A take-out robot's mains, machine and pendant cables plug into a small junction box on its frame, and we need the removable front that carries the plugs. The open box is 171 mm wide outside and 210 high. Measure from the middle of its width, its floor, and the front plane 40 mm ahead of the box's middle. M4 nuts sit in both box sides, 14 mm behind the front plane, at heights 30 and 180.

Three round sockets, 30 mm in the body with a 42 mm square flange and two M4 screws on a diagonal of a 32 mm square, sit at height 140, at −52, 0 and 52. A 22 mm emergency stop button goes at 56, height 72, and gets slapped hard. A frame bar ends 2 mm behind the front plane, at −18, with an M5 thread 15 mm below the floor. Warm, oily hall; 300 a year.

The front carries every plug and the stop button, so it has to come off as one piece and still take a slap.

It is 2 mm DC01 sheet, laser-cut, bent twice and powder coated. The two side flanges reach back 22 mm over the box's sides, where four M4 screws hold them from the side. The front face stays free for plugs. A plain U needs no corner welds, because the box closes its own top and bottom. The flanges stand 172 mm apart inside. At 171 mm, the same as the box's outside, the U would be too tight by the coats on four faces, 0.3 mm or so. At 172 mm it has about 0.7 mm to spare, and the screws draw the sides together.

The socket holes are 31 mm, 1 mm over the bodies. The button's hole is 22.5 mm. At height 72 its 40 mm head stays 27 mm below the socket flanges, so a hand finds it under the cables.

A tongue 30 mm wide runs down 27 mm past the floor and lies flat on the end of the frame bar, held by one M5 screw. Part of a blow on the button then goes straight into the frame, and less of it bends the thin box.

The front has an earth point of its own, because it carries the mains inlet and its coat can insulate it from the box: without one, a single loose live wire could make the whole front live. A 4.5 mm hole at −52, height 90, takes an M4 screw that holds only an earth terminal, under a lock nut. The coat is masked off round the hole at the back, so the terminal lies on bare metal.

A 2.5 mm² wire joins this to a second M4 earth screw on the box's back wall, which the box's designer is asked to add: a 4.5 mm hole at −41, height 185, with bare metal round it inside. The screw 20 mm beside it already holds the inlet's earth wire, and each earth wire needs a screw of its own. Until the box has the second one, the front must not be connected to the mains.

The model, in CadQuery:

```python
"""Junction lid. The origin is the box's middle, at its floor; the front plane is at x = 40."""

import cadquery as cq

CLEARANCE = {3: 3.4, 4: 4.5, 5: 5.5, 6: 6.6, 8: 9, 10: 11}
SHEET = 2
THICK_SHEET = 3
JUNCTION_W, JUNCTION_L, JUNCTION_LAP = 80, 176, 22  # 172 wide inside, to pass over the coated box, which is 171
JUNCTION_H = 210
OUTRIGGER_TIP = 24
TONGUE_W = 30
OUTRIGGER = (JUNCTION_W / 2 - SHEET, -18, -THICK_SHEET)  # at the top of the frame bar's end
STOP_BUTTON_AT, STOP_BUTTON_D = (56, 72), 22  # across and up the front; diameter
EARTH_AT = (-52, 90)  # an M4 screw for the lid's own earth wire; no coat round it at the back
SOCKETS_AT, SOCKET_D, SOCKET_PITCH = [(y, 140) for y in (-52, 0, 52)], 30, 32  # mains, moulding machine, pendant

JUNCTION_LID_SCREWS = [(JUNCTION_W / 2 - 14, z) for z in (30, JUNCTION_H - 30)]
SOCKET_SCREWS = [(y + side * SOCKET_PITCH / 2, z + side * SOCKET_PITCH / 2) for y, z in SOCKETS_AT for side in (-1, 1)]
TONGUE_SCREW = (OUTRIGGER[1], OUTRIGGER[2] - OUTRIGGER_TIP / 2)

x = JUNCTION_W / 2


def channel(depth, width, radius):
    """A block behind the lid's front, its upright front edges rounded."""
    return (
        cq.Workplane("XY", origin=(x - JUNCTION_LAP, 0, 1))
        .box(depth, width, JUNCTION_H - 1, centered=(False, True, False))
        .edges("|Z and >X")
        .fillet(radius)
    )


# Sheet bent to an inner radius of its thickness
lid = channel(JUNCTION_LAP, JUNCTION_L, 2 * SHEET).cut(
    channel(JUNCTION_LAP - SHEET, JUNCTION_L - 2 * SHEET, SHEET)
)

tongue_bottom = OUTRIGGER[2] - OUTRIGGER_TIP
tongue = cq.Workplane("XY", origin=(x - SHEET, OUTRIGGER[1], tongue_bottom)).box(
    SHEET, TONGUE_W, 1 - tongue_bottom, centered=(False, True, False)
)
lid = lid.union(tongue)

front_holes = (
    cq.Workplane("YZ", origin=(x - SHEET, 0, 0))
    .pushPoints([STOP_BUTTON_AT])
    .circle((STOP_BUTTON_D + 0.5) / 2)
    .extrude(SHEET)
    .pushPoints(SOCKETS_AT)
    .circle((SOCKET_D + 1) / 2)
    .extrude(SHEET)
    .pushPoints([EARTH_AT, *SOCKET_SCREWS])
    .circle(CLEARANCE[4] / 2)
    .extrude(SHEET)
    .pushPoints([TONGUE_SCREW])
    .circle(CLEARANCE[5] / 2)
    .extrude(SHEET)
)
side_holes = (
    cq.Workplane("XZ")
    .pushPoints(JUNCTION_LID_SCREWS)
    .circle(CLEARANCE[4] / 2)
    .extrude(JUNCTION_L, both=True)
)

result = lid.cut(front_holes).cut(side_holes)
```
